- A robot track's carriage is caught at one end by two rubber-like buffers. This part sets each buffer 90 mm forward of its cast end stop, so the carriage halts before its guide rollers leave the rails.
- Behind: a flat milled face with an M12 thread, joined by an M12 stud that enters this part by 20 mm.
- In front: a buffer 80 mm in diameter with a fixed M12 stud, 20 mm long. Its whole foot needs support.
- The two buffers sit side by side, 104 mm between centres.
- Worst load: 54 kN straight along the axis, in a runaway.
- It must be possible to tighten it by hand tool on its stud.
- 400 a year, for an indoor hall.

This is a short column that also joins two threads. Round bar in S235, 80 mm in diameter and sawn to 90 mm, supports the buffer's whole foot and leaves 24 mm between neighbours. Both ends are tapped M12, 24 mm deep, so the 20 mm studs don't bottom.

A round part gives a spanner no hold. A 10 mm hole runs across it at half length, for a tommy bar. The end holes' drill points stop about 8 mm short of it.

Stress is no issue: through the cross hole, 54,000 N on about 4,230 mm² is 13 MPa. The diameter follows the buffer, not the load. Tumbling breaks the sawn edges before painting.

CAD program (build123d, mm):

```python
"""Buffer spacer."""

from collections import namedtuple
from build123d import *

BUFFER_D = 80
BUFFER_STUD, BUFFER_STUD_L = 12, 20
SPACER_L = 90  # from end stop to buffer, so that the guide rollers stay on the rails through the buffer's whole stroke
COARSE = {4: 0.7, 5: 0.8, 6: 1, 8: 1.25, 10: 1.5, 12: 1.75, 16: 2, 20: 2.5}
UP, DOWN = (0, 0, 1), (0, 0, -1)
ON_BASE = (Align.CENTER, Align.CENTER, Align.MIN)
Bore = namedtuple("Bore", "at along d depth kind through sink pitch", defaults=("drill", True, 0, 0))


def core_hole(h):
    """Diameter and depth of the drill that comes before a tap or reamer."""
    if h.kind == "tap":
        pitch = h.pitch or COARSE[h.d]
        return round(h.d - pitch + 0.01, 1), h.depth + 3 * pitch
    return (h.d - (0.5 if h.d > 13 else 0.2), h.depth) if h.kind == "ream" else (h.d, h.depth)


def drilled(holes):
    """What the holes take away; blind ones end in the drill's point."""
    cutters = []
    for h in holes:
        core, deep = core_hole(h)
        mouth = [(h.sink / 2, 0), (h.d / 2, (h.sink - h.d) / 2)] if h.sink else [(h.d / 2, 0)]
        end = [] if h.through or core == h.d else [(core / 2, z) for z in sorted({h.depth, deep})]
        rim = [(0, 0), *mouth, (h.d / 2, h.depth), *end, (0, h.depth if h.through else deep + 0.3 * core)]
        cutters.append(Plane(h.at, z_dir=h.along).location * Solid.revolve(Face(Wire.make_polygon([(r, 0, z) for r, z in rim])), 360, Axis.Z))
    return cutters


SPACER_HOLES = [Bore((0, 0, z), way, BUFFER_STUD, BUFFER_STUD_L + 4, "tap", False, BUFFER_STUD + 1) for z, way in ((0, UP), (SPACER_L, DOWN))]
SPACER_HOLES += [Bore((BUFFER_D / 2, 0, SPACER_L / 2), (-1, 0, 0), 10, BUFFER_D)]  # for a tommy bar

with BuildPart() as spacer:
    Cylinder(BUFFER_D / 2, SPACER_L, align=ON_BASE)
    add(drilled(SPACER_HOLES), mode=Mode.SUBTRACT)

result = spacer.part
```
